A servo crank moves a slider in a small craft's claw, and this piece connects the two. The slider's pivot is a brass journal, 3.8 mm in diameter, held by an M2 screw and a 5 mm washer. With the claw locked, the crank's 2 mm steel dowel stands 10.26 mm to the side of it and 2.70 mm above it.

Between the slider's face and the crank's there is 4.6 mm, and the dowel spans 4 mm of that from the crank's side. The crank turns about 12° and back. The servo pushes or pulls with up to 14 N, and with up to 39 N if it stalls at the end of that turn, where its 1.1 N m acts on a lever of only 28.1 mm. Ten a year are enough, and the joints run dry.

Push and pull lie in one plane, so a flat bar printed solid in PETG has its layers along the load. The eyes are √(10.26² + 2.70²) = 10.6 mm apart.

At 4 mm thick it leaves 0.3 mm of play on each side in the 4.6 mm gap. The bar is 7 mm wide with round ends. The eye for the journal is reamed to 3.9 mm and the one for the dowel to 2.1 mm, which gives each 0.1 mm of running clearance.

The journal's eye is the weakest section, with 1.55 mm on each side: 39/(2 × 1.55 × 4) = 3.1 MPa in a stall. Both bores have a 0.3 mm lead-in on the crank's side, where the dowel enters.

The model, in OpenSCAD:

```openscad
// Link.

$fn = 96;
eps = 0.01;

LEAD_IN = 0.3;
SERVO_X = -10;
SERVO_Z = 66.5;
ROD_BORE = 2.1;
BUSH_HOLE = 3.9;
CRANK_R = 33;
CRANK_ANGLE = 19;
LINK_T = 4;
LINK_W = 7;
LINK_PIN = [-31, 95];
CRANK_PIN = [SERVO_X - CRANK_R * sin(CRANK_ANGLE), SERVO_Z + CRANK_R * cos(CRANK_ANGLE)];
LINK_L = norm(CRANK_PIN - LINK_PIN);

// A through hole up from z = 0, with a 45 degree lead-in or countersink at the top.
module bore(d, depth, lead) {
    translate([0, 0, -eps])
        cylinder(d = d, h = depth + 2 * eps);
    translate([0, 0, depth - lead])
        cylinder(r1 = d / 2, r2 = d / 2 + lead + eps, h = lead + eps);
}

difference() {
    linear_extrude(LINK_T)
        hull()
            for (x = [0, LINK_L])
                translate([x, 0])
                    circle(d = LINK_W);
    bore(BUSH_HOLE, LINK_T, LEAD_IN);
    translate([LINK_L, 0, 0])
        bore(ROD_BORE, LINK_T, LEAD_IN);
}
```
